Around each of two locating pins on a lifting fork, a pod needs a seat. The pin's head is 9 mm across and stands on an aluminium plate 7.94 mm thick; the pin's axis on that plate is the datum. The pod's polycarbonate underside must rest 4 mm above the plate, level with pads elsewhere. On the plate there is room for 14 mm inward, 24 mm outward and 20 mm to the front and rear. Half of a 6 kg pod, 30 N, may rest here, thousands of times a month, in a cleanroom. Eighty are needed a year.

The seat has to keep its height under constant use and must not scratch polycarbonate, so it is milled from acetal plate, which is hard, slippery and wears little. It is 4 mm thick, level with the other pads.

The outline is 28 x 36 mm with rounded corners, shifted 5 mm outward from the pin, where there is more room. A 9.5 mm hole clears the pin's head by 0.25 mm all round, so the pin alone locates the pod. At 30 N on roughly 900 mm² the pressure is negligible.

Two M3 screws, 11 mm outward and 12 mm to each side, go into threads in the plate, so a worn block is changed without touching the pin. Their heads are 1.65 mm high and sit in recesses 2 mm deep, out of the pod's reach, with 2 mm of acetal left beneath.

The part in FreeCAD (millimetres):

```python
"""Wing block. The pod's seat round a registration pin, level with the pads. Origin: the pin's foot."""

import FreeCAD as App
import Part
from FreeCAD import Vector

CLEAR = {3: 3.4, 4: 4.5, 5: 5.5, 6: 6.6, 8: 9, 16: 17}
PAD_T = 4
PIN_D = 9
WING_W = 28
WING_L = 36
WING_OUT = 5
WING_HOLES = [(11, s * 12) for s in (-1, 1)]
WING_SINK = (6.5, 2)

seat = Part.makeBox(WING_W, WING_L, PAD_T, Vector(WING_OUT - WING_W / 2, -WING_L / 2, 0))
corners = [e for e in seat.Edges if e.BoundBox.ZLength > PAD_T / 2]
seat = seat.makeFillet(4, corners)

cuts = [Part.makeCylinder(PIN_D / 2 + 0.25, PAD_T + 2, Vector(0, 0, -1))]
sink_d, sink_depth = WING_SINK
for x, y in WING_HOLES:
    cuts.append(Part.makeCylinder(CLEAR[3] / 2, PAD_T + 2, Vector(x, y, -1)))
    cuts.append(Part.makeCylinder(sink_d / 2, sink_depth + 1, Vector(x, y, PAD_T - sink_depth)))

for c in cuts:
    seat = seat.cut(c)

result = seat.removeSplitter()
Part.show(result)
```
